A long, thin drive tube runs down the tail boom of a helicopter at 5,630 rpm. Left alone it would whip, so it is steadied at three stations 375 mm apart. Design the steady: 60 a year.

The boom is a 40 x 1 mm aluminium tube, 1.5 m long, with a 38 mm bore as drawn. The drive tube is 11.9 mm in diameter and runs on the boom's axis. It carries a 12 x 21 x 5 mm ball bearing at each station, bonded on.

Tube and steadies are pushed in together from one end, so nothing can be fastened from outside, and no holes may be drilled in the boom there. The steady must stay put, must not rattle, and must not turn with the bearing.

The steady has to slide in and then hold by itself, so I let a rubber O-ring do both. The body is a turned 6061 ring, 37.4 mm across and 8 mm wide, which clears the boom's bore by 0.3 mm all round. The metal needn't touch the boom, and small errors in drawn tube don't matter.

A 34 x 2 mm O-ring lies in a groove 34.8 mm in diameter and 2.65 mm wide. That stretches it by 2%. The gap to the boom is 1.6 mm, so the cord is squeezed by 20%: enough to grip and to damp, while it can still be pushed along.

The bearing presses into a 20.99 mm seat, 5 mm deep, against a shoulder with a 17 mm bore. The shoulder touches only the outer ring and clears the drive tube by 2.5 mm. Seat, outside and groove are turned in one chucking, so the tube runs on the boom's axis.

The model, in build123d:

```python
"""Tube bearer."""

from build123d import *

CUT = Mode.SUBTRACT


def outline(points, radius=0):
    """A polygon; a corner (u, v, r) has a radius of its own."""
    if sum(a[0] * b[1] - a[1] * b[0] for a, b in zip(points, [*points[1:], points[0]])) < 0:
        points = points[::-1]
    with BuildSketch() as sketch:
        Polygon(*[p[:2] for p in points], align=None)
        for p in points:
            if r := p[2] if len(p) > 2 else radius:
                fillet(sketch.vertices().sort_by_distance((p[0], p[1], 0))[0], r)
    return sketch.sketch


def spin(profile, mode=Mode.ADD):
    """Turns a profile of (radius, z) about Z."""
    revolve(Plane.XZ * outline(profile), Axis.Z, mode=mode)


def ring_profile(bore, d, z0, z1):
    return [(bore / 2, z0), (d / 2, z0), (d / 2, z1), (bore / 2, z1)]


BOOM_D = 40
BEARINGS = {"6904": (20, 37, 9), "688": (8, 16, 5), "696": (6, 15, 5), "6800": (10, 19, 5), "6801": (12, 21, 5), "6901": (12, 24, 6), "6001": (12, 28, 8), "6810": (50, 65, 7)}
SEATS = {name: (d - 0.01, width) for name, (_, d, width) in BEARINGS.items()}  # M7, a light press fit on the outer ring
BEARER_GROOVE = (34.8, 4, 2.65)  # diameter, middle, width
BEARER = [(11, 0), (18.2, 0), (18.7, 0.5), (18.7, 7.5), (18.2, 8), (8.5, 8), (8.5, 5), (SEATS["6801"][0] / 2, 5), (SEATS["6801"][0] / 2, 0.5)]

d, middle, width = BEARER_GROOVE
with BuildPart() as part:
    spin(BEARER)
    spin(ring_profile(d, BOOM_D, middle - width / 2, middle + width / 2), CUT)

result = part.part
```
